We need 60,000 small water cylinders a year to curl a toy excavator's bucket. Measure from the pivot axis toward the rod. The barrel rocks on 5 mm trunnions between two lugs 13.6 mm apart. Their seats are 5.3 mm wide and end 11.15 mm from the middle, behind sills at 10.6 mm over which the barrel clips.

The piston's soft seal is 9.9 mm across, for a 9.5 mm bore. Its face travels from 3.9 to 14.6 mm, and the piston reaches 5.5 mm beyond its face. A two-part collar, 12.1 mm inside, closes the mouth; it has two opposite windows, 5.3 x 2.5 mm, to hold on by, a quarter turn from the trunnions and from 16.45 to 18.95 mm. A soft tube, 3.5 x 2 mm, arrives from behind without a clamp. Pressure is 1.5 bar, or 10 bar when the bucket is blocked.

The tube comes from behind, so the nipple stands on the closed end, in line with the bore. Its foot is only 3.5 mm behind the pivot, so the tube hardly moves as the barrel rocks. Two barbs of 3.2 mm on a 2.6 mm stem hold the tube, and a 1.2 mm water way runs through the pivot into the bore.

Polypropylene takes up almost no water and lets the seal slide. With 1.2 mm walls, 10 bar gives 1.0 x 4.75 / 1.2 = 4.0 MPa. The bore runs from 3.8 to 20.2 mm, just enough for the piston, and has no draft, so the seal's squeeze stays the same over the stroke. A lead-in of 0.5 mm eases the seal in.

Each trunnion takes 35 N some 2.4 mm from its root, where the draft leaves 4.8 mm: about 8 MPa in bending. Two lugs, 1.3 mm high, fill the collar's windows. The mould parts midway between the trunnions and opens along them, with side cores for bore and water way.

The model, in build123d:

```python
"""Bucket cylinder barrel."""

import math
from build123d import *

WALL = 1.5
DRAFT, RIB_DRAFT = 1.0, 0.75  # degrees: outer walls; ribs and bosses
SIDE_PLAY = 0.3
LEAD = 0.3  # lead-in chamfers
SLAVE_BORE = 9.5
BARREL_WALL = 1.2
BORE_LEAD = 0.5
SHORT_ROOM = (3.8, 20.2)
PISTON_DISC = 1.0
TRUNNION = 5
TRUNNION_END = 11
TRUNNION_WEB = 2.8
BANDS, BAND_WIDE, BAND_HIGH = (1.2, 3.6), 1.2, 0.15  # round the barrel's closed end
LUG = (-3.6, -1.4, 2.5)
LUG_HIGH = 1.3
NIPPLE = 2.6
NIPPLE_BARB = 3.2
NIPPLE_LONG = 6
NIPPLE_FOOT = 4.6
WATER_WAY = 1.2
ARM_HALF = 8.3
ALONG = Plane.YZ  # for round features along a piece's X


def lean(height, angle=DRAFT):
    """How far a drafted wall leans in over its height."""
    return abs(height) * math.tan(math.radians(angle))


def path(corners, closed=False):
    """Lines through corners (x, y), with an arc at each corner (x, y, radius)."""
    spots, runs = [Vector(*c[:2]) for c in corners], []
    for k, (corner, here) in enumerate(zip(corners, spots)):
        if len(corner) < 3 or corner[2] <= 0:
            runs.append((here, None, here))
            continue
        back, on = (spots[k - 1] - here).normalized(), (spots[(k + 1) % len(spots)] - here).normalized()
        half, radius = math.acos(back.dot(on)) / 2, corner[2]
        crown = here + (back + on).normalized() * (radius / math.sin(half) - radius)
        runs.append((here + back * (radius / math.tan(half)), crown, here + on * (radius / math.tan(half))))
    edges = []
    for run, after in zip(runs, runs[1:] + [runs[0] if closed else None]):
        if run[1] is not None:
            edges.append(Edge.make_three_point_arc(*run))
        if after and (after[0] - run[2]).length > 1e-6:
            edges.append(Edge.make_line(run[2], after[0]))
    return Wire(edges)


def anticlockwise(corners):
    area = sum(a[0] * b[1] - a[1] * b[0] for a, b in zip(corners, corners[1:] + corners[:1]))
    return corners if area > 0 else corners[::-1]


def sketch(shape):
    return Face(path(anticlockwise(shape), True)) if isinstance(shape, list) else shape


def circle(d, at=(0, 0)):
    return Face(Wire.make_circle(d / 2, Plane((*at, 0))))


def rect(x0, x1, y0, y1, r=0):
    return [(x0, y0, r), (x1, y0, r), (x1, y1, r), (x0, y1, r)]


def prism(shape, start, end, angle=DRAFT, plane=Plane.XY):
    """A sketch extruded from one level of a plane to another, narrowing by the draft on its way."""
    base = plane.offset(start)
    pull = base.z_dir * math.copysign(1, end - start)
    with BuildPart() as feature:
        extrude(base * sketch(shape), amount=abs(end - start), dir=pull)
        if angle:
            draft(feature.faces().filter_by(lambda f: abs(f.normal_at().dot(pull)) < 0.5), Plane(base.origin, z_dir=pull), angle)
    return feature.part


def pad(shape, start, end, angle=DRAFT, plane=Plane.XY):
    add(prism(shape, start, end, angle, plane))


def slab(shape, half, angle=DRAFT):
    """A sketch extruded both ways from the parting plane."""
    return prism(shape, 0, half, angle) + prism(shape, 0, -half, angle)


def turned(profile, at=(0, 0), plane=Plane.XY):
    """A profile of (radius, level) revolved about the plane's normal."""
    with BuildPart() as feature:
        revolve(Plane.XZ * sketch(profile), Axis.Z)
    return plane.location * Pos(*at) * feature.part


def peg(d, at, start, end, plane=Plane.XY, angle=0):
    """A pin with a lead-in at its tip."""
    neck, tip = end - math.copysign(LEAD, end - start), d / 2 - lean(end - start, angle)
    add(turned([(0, start), (d / 2, start), (tip, neck), (tip - LEAD, end), (0, end)], at, plane))


def hole(d, at, start, end, plane=Plane.XY, lead=LEAD, angle=0):
    """A hole with a lead-in at its mouth."""
    neck = start + math.copysign(lead, end - start)
    mouth = [(d / 2 + lead, start), (d / 2, neck)] if lead else [(d / 2, start)]
    add(turned([(0, start), *mouth, (d / 2 - lean(end - start, angle), end), (0, end)], at, plane), mode=Mode.SUBTRACT)


END_NIPPLE_ROOT = -TRUNNION / 2 - 1
END_NIPPLE_TIP = END_NIPPLE_ROOT - NIPPLE_LONG


def nipple(base, root, tip):
    """The profile of a spout with two barbs on its foot, which the tube is pushed over."""
    barbs = [(r, root + (tip - root) * k / 3) for k in (1, 2) for r in (NIPPLE / 2, NIPPLE_BARB / 2)]
    return [(0, base), (NIPPLE_FOOT / 2, base), (NIPPLE_FOOT / 2, root), (NIPPLE_BARB / 2, root), *barbs, (NIPPLE / 2 - 0.1, tip), (0, tip)]


def barrel(bore, room):
    """A tube with one closed end, and two lugs at its mouth for the collar."""
    (closed, mouth), r = room, bore / 2 + BARREL_WALL
    add(turned([(0, closed - BARREL_WALL - lean(r)), (r, closed - BARREL_WALL, BARREL_WALL), (r, mouth - lean(r)), (0, mouth)], plane=ALONG))
    add(prism(rect(mouth + LUG[0], mouth + LUG[1], -bore, bore), -LUG[2], LUG[2], 0) & prism(circle(2 * (r + LUG_HIGH)), 0, mouth, 0, ALONG))
    for x in BANDS:
        pad(circle(2 * (r + BAND_HIGH)), closed + x, closed + x + BAND_WIDE, 0, ALONG)


def trunnions(room):
    for end in (-TRUNNION_END, TRUNNION_END):
        peg(TRUNNION, (0, 0), 0, end, angle=RIB_DRAFT)
    add(slab(rect(0, room[0] + 1, -TRUNNION_WEB / 2, TRUNNION_WEB / 2), ARM_HALF - WALL - SIDE_PLAY, RIB_DRAFT))


def bored(bore, room):
    """The bore, with a long lead-in that eases the lips in."""
    (closed, mouth), r = room, bore / 2
    add(turned([(0, mouth), (r + BORE_LEAD, mouth), (r, mouth - PISTON_DISC), (r, closed), (0, closed)], plane=ALONG), mode=Mode.SUBTRACT)


room = SHORT_ROOM

with BuildPart() as slave:
    barrel(SLAVE_BORE, room)
    trunnions(room)
    add(turned(nipple(room[0] - 1, END_NIPPLE_ROOT, END_NIPPLE_TIP), plane=ALONG))
    bored(SLAVE_BORE, room)
    hole(WATER_WAY, (0, 0), END_NIPPLE_TIP, room[0] + 1, ALONG, lead=0)

result = slave.part
```
